Two battery trays on a toy's deck are linked by a bare metal strip. This cover hides the strip and holds it down.

Datum: motor axis, z = 0 on the deck's top, y forward (mm).
- Strip: crosses between the trays at y 28.1 to 28.4, top edge at z 4.5.
- Trays: inner walls at x ±10.2, ends at y 29.7, taller than the strip.
- Deck: 1.2 thick, with two slots 8.4 wide, at y 25.8 to 27.8 and y 37 to 40.1.
- Below the deck a flywheel turns, top at z −4.4, radius 39.3.
- Beside and ahead: key heads 6 across at (±22.5, 40), and lugs 6.5 across at (±14, 45.3).
- It goes on from above without loose parts, and can be taken off for repair.
- Handled by children, indoors. 300,000 a year.

The two slots suggest a toe at the front and a snap hook at the rear. The toe goes in tilted and reaches 0.9 mm forward under the deck. The cover then swings down until the hook snaps; pushing the hook forward frees it.

The hook is 1 mm thick and 5.9 mm long from the cover's ceiling to its barb. It bends about 0.5 mm to pass the slot's edge, a strain of 1.5 × 1 × 0.5 / 5.9² = 2.2 %, which ABS takes for occasional use. Toe and hook end at z −2.5, 1.9 mm above the flywheel.

The cap is moulded with 1.2 mm walls and is 5.8 mm high, so its ceiling lies 0.1 mm over the strip. It is 35 mm wide ahead of the trays, and a narrower tongue reaches back between them to cover the strip. The top edge is rounded by 1.6 mm for small hands.

The part in build123d (millimetres):

```python
"""Front cover. Its toe goes under the deck, and it swings down until its hook snaps; a push on the hook frees it."""

import math
from build123d import *

DRAFT = 0.6  # degrees, on the deeper walls along a mould's pull
SLOPE = math.tan(math.radians(DRAFT))
WALL = 1.2
ROOT_R = 0.4  # inside corners
CELL_X = 18.9
TRAY_W, TRAY_L = 14.8, 56.8
TRAY_WALL = 1.3
TRAY_Y = TRAY_L / 2 + TRAY_WALL
BAY_X = CELL_X - TRAY_W / 2 - TRAY_WALL
COLUMN_Y = 14.8
COVER_W, COVER_Y, COVER_H = 35, 35.5, 5.8
COVER_BULGE_W, COVER_BULGE_Y = 26, 40
COVER_EDGE_R, COVER_CORNER_R = 1.6, 2.2
TONGUE_Y = 26
CATCH_W, CATCH_H, CATCH_PLAY = 8, 1.2, 0.1  # the front cover's toe and hook, under the deck
TOE_L = 1
HOOK_T = 1
HOOK_BARB = 0.6
SIDES = (-1, 1)
CATCH_Z = -WALL - CATCH_PLAY


def drafted(outline, z0, z1):
    """A prism of the outline from z0 to z1 that narrows by the draft on its way."""
    prism = Solid.extrude(Pos(0, 0, z0) * outline.face(), (0, 0, z1 - z0))
    walls = [f for f in prism.faces() if abs(f.normal_at().Z) < 0.5]
    return prism.draft(walls, Plane((0, 0, z0), z_dir=(0, 0, z1 - z0)), DRAFT)


def block(x, y, z0, z1):
    """A drafted block over the spans x and y, full size at z0."""
    return drafted(Pos(sum(x) / 2, sum(y) / 2) * Face.make_rect(abs(x[1] - x[0]), abs(y[1] - y[0])), z0, z1)


def cover_plan(front, bulge=None):
    with BuildSketch() as plan:
        Rectangle(COVER_W, front, align=(Align.CENTER, Align.MIN))
        if bulge:
            with BuildLine():
                arc = ThreePointArc((COVER_BULGE_W / 2, front), (0, bulge), (-COVER_BULGE_W / 2, front))
                Line(arc @ 1, arc @ 0)
            make_face()
        fillet(vertices().filter_by(lambda v: v.Y > TRAY_Y), COVER_CORNER_R)
    return plan.sketch


def front_cover_plan():
    return cover_plan(COVER_Y, COVER_BULGE_Y)


def inset(outline, amount):
    return Face(outline.face().outer_wire().offset_2d(-amount))


def cover_back(height, tongue):
    """What the trays and the bay between them take off a cover, whose tongue reaches in to y = tongue."""
    trays = [block((side * (BAY_X - 0.25), side * COVER_W), (-2, TRAY_Y + 0.15), height + 1, -1) for side in SIDES]
    return [*trays, block((-COVER_W, COVER_W), (-1, tongue), height + 1, -1)]


def toe_outline(start, reach, wider=0):
    """The middle of the front cover's plan from y = start on, carried forward by reach."""
    return (Pos(0, reach) * front_cover_plan().face()) & (Pos(0, start + CATCH_W / 2) * Face.make_rect(CATCH_W + 2 * wider, CATCH_W))


def cover_shell(plan, height, tongue):
    """A cap that is open below and toward the trays; origin on the deck, on the motor's axis, the cap toward +y."""
    with BuildPart() as cover:
        add(drafted(plan, 0, height))
        fillet(cover.faces().sort_by(Axis.Z)[-1].edges(), COVER_EDGE_R)
        add(drafted(inset(plan, WALL), 0, height - WALL), mode=Mode.SUBTRACT)
        fillet(cover.faces().filter_by(Plane.XY).sort_by(Axis.Z)[1].edges(), ROOT_R)
        add(cover_back(height, tongue), mode=Mode.SUBTRACT)
    return cover.part


def cover_hook():
    """It hangs from the front cover's rear edge, with its barb toward the motor."""
    root, tip = COVER_H - WALL, CATCH_Z - CATCH_H
    back = [(TONGUE_Y - (COVER_H + 1 - z) * SLOPE, z) for z in (root, CATCH_Z)]
    face, front = back[1][0], TONGUE_Y + HOOK_T
    with BuildPart() as hook:
        with BuildSketch(Plane.YZ):
            Polygon(*back, (face - HOOK_BARB, CATCH_Z), (face - HOOK_BARB, CATCH_Z - 0.2), (face, tip), (front - (root - tip) * SLOPE, tip),
                    (front, root - ROOT_R), (front + ROOT_R, root), align=None)
        extrude(amount=CATCH_W, both=True)
        add(block((-CATCH_W / 2, CATCH_W / 2), (COLUMN_Y, COVER_Y), root, tip), mode=Mode.INTERSECT)
    return hook.part


neck = COVER_BULGE_Y - WALL
with BuildPart() as cover:
    add([cover_shell(front_cover_plan(), COVER_H, TONGUE_Y), cover_hook()])
    # Toe
    extrude(toe_outline(neck, 0), CATCH_Z, dir=(0, 0, 1))
    extrude(Pos(0, 0, CATCH_Z) * toe_outline(neck, TOE_L), -CATCH_H, dir=(0, 0, 1))

result = cover.part
```
